A plastic cover closes the rear of an outdoor gearmotor, over its terminals and encoder. Water and dust must stay out (IP65), and we need the seal between the two, 600 a year.

From the motor's axis: the motor's end face is a flat square of 78 mm. The cover's rim is a Ø76 circle joined to a cable outlet, 36 mm wide with 4 mm corners, that reaches from y = 20 to y = 40, so it overhangs the motor by 1 mm. The moulding gate leaves a scar on that overhang. The cover's wall is 2.5 mm. Four round stops, Ø7.6, at (±34, ±21) rest on the motor round the screws and hold the rim 2 mm off its face. The cover is opened for service and closed again with the same screws.

The stops fix the gap at 2 mm whatever the screw torque, so a soft sheet that is thicker than the gap will do. I take closed-cell EPDM foam, 3 mm thick: it is squeezed by a third, closes over small unevenness and soaks up no water. Flat sheet and a simple outline call for die cutting.

The strip follows the cover's rim and is 4 mm wide, which covers the 2.5 mm wall with some to spare inside. At each stop it bends inward, 0.2 mm clear of it, so the screws stay outside the sealed room and need no seals of their own.

At the cable outlet I cut the strip off at y = 39, flush with the motor's case. Foam on the overhang would have nothing to press against, and this keeps it clear of the gate's scar. The strip is still 3 mm wide there, but the cover's wall starts at y = 37.5 and so squeezes only the outer 1.5 mm of it, against 2.5 mm round the rest of the circle. That is the seal's weakest place, so the jet of the IP65 test must be aimed there too.

The model, in CadQuery:

```python
"""Cover seal."""

import cadquery as cq

MOTOR_AF = 78
COVER_D = 76
COVER_STOP_D, COVER_SEAL_W = 7.6, 4
COVER_SCREWS = [(x, y) for x in (-34, 34) for y in (-21, 21)]
OUTLET_W = 36
OUTLET_Y = 40
CASE_SEAL_T = 3


def cover_outline(inset, height):
    """The rim of the motor cover, inside the stops."""
    outlet = (
        cq.Workplane("XY")
        .center(0, OUTLET_Y - 10)
        .rect(OUTLET_W - 2 * inset, 20 - 2 * inset)
        .extrude(height)
        .edges("|Z")
        .fillet(4 - inset / 2)
    )
    stops = (
        cq.Workplane("XY")
        .pushPoints(COVER_SCREWS)
        .circle(COVER_STOP_D / 2 + 0.2 + inset)
        .extrude(height)
    )
    return (
        cq.Workplane("XY")
        .circle(COVER_D / 2 - inset)
        .extrude(height)
        .union(outlet)
        .cut(stops)
    )


# it ends flush with the motor's case, clear of the gate's scar on the cover's outlet
case = cq.Workplane("XY").rect(MOTOR_AF, MOTOR_AF).extrude(CASE_SEAL_T)

seal = (
    cover_outline(0, CASE_SEAL_T)
    .cut(cover_outline(COVER_SEAL_W, CASE_SEAL_T))
    .intersect(case)
)

result = seal
```
